- Needed: 300,000 a year, for a hand-held flying toy used indoors.
- It gives the forefinger a still place above a body that turns at 3,000 rpm.
- Heights count from the body's flat top face.
- A 1.99 mm steel spindle ends at +2.8 mm. Its top 4.5 mm are knurled, and the part is held by it alone.
- Round the spindle the body has a well, 4.9 mm across down to −1.8 mm, then narrowing to 3.9 mm at −2.5 mm.
- In the well lies a ball bearing. Its inner ring is 2.6 mm across with its face at −2.4 mm; its outer ring starts at 3.4 mm across. The part must stop the body after 0.15 mm of rise, touching the inner ring only.
- The body draws cooling air through vents in its top face.
- A pinch of 30 N on the axis must pass into the spindle's end.
- There is 6 mm of room above the face.

Two faces set this part's height: the bearing's inner ring below and the spindle's end above. A stem reaches down into the well and ends in a 3 mm nose at −2.25 mm, which leaves the 0.15 mm of play and clears the outer ring. Its bore has a floor at +2.8 mm that rests on the spindle. The bore is 1.90 mm, so it is 0.09 mm tight on the knurl.

The finger gets a dish 1.8 mm deep in a cap 26.2 mm across. Slots between four spokes let air down to the vents.

PP, injection moulded, is light and does not crack at a press fit. A rib 1.2 mm thick under each spoke carries the pinch to the stem. With 7.5 N on each, 3 mm out from the stem, the stress stays under 10 MPa. Even after the body's 0.15 mm of rise, the ribs clear its face by 0.35 mm and the skirt by 1.25 mm.

The part in CadQuery (millimetres):

```python
"""Upper cap, drawn as worn, +z up. The body's top face, from which the brief counts, lies at z = 39 (HUB_TOP)."""

import math
import cadquery as cq

DRAFT = 0.9
HUB_TOP = 39
BEARING_W = 2
UPPER_BEARING_Z = 34.6
SPINDLE_L = 38
SPINDLE_Z = 3.8
CAP_BORE = 1.9
END_PLAY = 0.15  # of the body, under the upper cap's nose
CAP_WALL, CAP_SPOKES, CAP_NOSE_D, CAP_RIB_W = 1, 4, 3, 1.2
CAP_EYE_D, CAP_EYE_DEPTH = 1.1, 0.3
UPPER_CAP_R = 13.1
UPPER_CAP_Z = 40.4
UPPER_CAP_TOP = 44.8
UPPER_DISH_R, UPPER_DISH_Z, UPPER_DISH_T = 9, 43, 1.4
CAP_SLOTS = [(9.6, 11.6, 2.6), (7.1, 8.4, 3.2), (4.4, 6.1, 3.2)]  # inner radius, outer radius, spoke width
STEM_D = 4.2


def lean(height, angle=DRAFT):
    return height * math.tan(math.radians(angle))


def turned_section(points):
    """A solid of revolution from (radius, height) points."""
    return cq.Workplane("XZ").polyline(points).close().revolve(360, (0, 0), (0, 1))


def drafted_block(r0, r1, width, z0, z1):
    """A block along +x, `width` wide at z0 and wider by the draft towards z1."""
    flare = lean(abs(z1 - z0))
    return (
        cq.Workplane("YZ").workplane(offset=r0)
        .polyline([(-width / 2, z0), (width / 2, z0), (width / 2 + flare, z1), (-width / 2 - flare, z1)])
        .close()
        .extrude(r1 - r0)
    )


def bowl_middle(radius, bottom, rim):
    """Middle point of the arc that leaves the axis level at `bottom` and reaches `rim` at `radius`."""
    rise = rim - bottom
    bend = (radius**2 + rise**2) / (2 * rise)
    half = math.atan2(rise, radius)
    return bend * math.sin(half), bottom + bend * (1 - math.cos(half))


def upper_dish(r):
    """Height of the upper cap's finger dish."""
    return UPPER_DISH_Z + (UPPER_CAP_TOP - UPPER_DISH_Z) * min(r / UPPER_DISH_R, 1) ** 2


def cap_rib():
    """A rib under a spoke carries the pinch to the stem"""
    root, knee, skirt, low = CAP_NOSE_D / 2, UPPER_DISH_R * 2 / 3, UPPER_CAP_R - CAP_WALL * 0.7, HUB_TOP + 0.5
    top = [(r, upper_dish(r) - CAP_WALL / 2) for r in (skirt, UPPER_DISH_R, knee, root)]
    return (
        cq.Workplane("XZ")
        .polyline([(root, low), (knee - 2, low), (skirt, UPPER_CAP_Z + 2), *top])
        .close()
        .extrude(CAP_RIB_W, both=True)
        .intersect(drafted_block(0, UPPER_CAP_R, CAP_RIB_W, HUB_TOP, UPPER_CAP_TOP))
    )


def spindle_socket(mouth, floor):
    """A cap's bore, 0.09 tight on the spindle's knurled end, with a lead-in and a floor that takes the pinch"""
    lead_in = mouth - math.copysign(0.3, mouth - floor)
    return turned_section([(0, mouth), (CAP_BORE / 2 + 0.1, mouth), (CAP_BORE / 2, lead_in), (CAP_BORE / 2, floor), (0, floor)])


def make_upper_cap():
    nose, spindle_top, stem_r = UPPER_BEARING_Z + BEARING_W + END_PLAY, SPINDLE_Z + SPINDLE_L, STEM_D / 2
    under = UPPER_CAP_TOP - UPPER_DISH_T
    back_r, back_z = UPPER_DISH_R + 0.2, UPPER_DISH_Z - UPPER_DISH_T - 0.05
    cap = (
        cq.Workplane("XZ")
        .moveTo(0, UPPER_DISH_Z)
        .threePointArc(bowl_middle(UPPER_DISH_R, UPPER_DISH_Z, UPPER_CAP_TOP), (UPPER_DISH_R, UPPER_CAP_TOP))
        .lineTo(UPPER_CAP_R - 0.1, UPPER_CAP_TOP)
        .lineTo(UPPER_CAP_R, UPPER_CAP_Z)
        .lineTo(UPPER_CAP_R - CAP_WALL, UPPER_CAP_Z)
        .lineTo(UPPER_CAP_R - CAP_WALL - 0.1, under)
        .lineTo(back_r, under)
        .threePointArc(bowl_middle(back_r, back_z, under), (0, back_z))
        .close()
        .revolve(360, (0, 0), (0, 1))
        .faces(">Z").edges().fillet(0.6)
    )
    cap = cap.union(turned_section([(0, nose), (CAP_NOSE_D / 2, nose), (stem_r, nose + 0.6), (stem_r + 0.07, UPPER_DISH_Z - 0.5), (0, UPPER_DISH_Z - 0.5)]))
    rib = cap_rib()
    for k in range(CAP_SPOKES):
        cap = cap.union(rib.rotate((0, 0, 0), (0, 0, 1), k * 360 / CAP_SPOKES))
    for inner, outer, spoke_w in CAP_SLOTS:
        slots = (
            cq.Sketch()
            .circle(outer)
            .circle(inner, mode="s")
            .parray(UPPER_CAP_R / 2, 0, 360, CAP_SPOKES)
            .rect(UPPER_CAP_R, spoke_w, mode="s")
            .reset()
            .vertices()
            .fillet(0.3)
        )
        cap = cap.cut(cq.Workplane("XY", origin=(0, 0, UPPER_CAP_Z)).placeSketch(slots).extrude(UPPER_CAP_TOP - UPPER_CAP_Z))
    cap = cap.cut(spindle_socket(nose, spindle_top))
    eye = cq.Workplane("XY", origin=(0, 0, UPPER_DISH_Z)).circle(CAP_EYE_D / 2).extrude(CAP_EYE_DEPTH, both=True)
    return cap.cut(eye)


result = make_upper_cap()
```
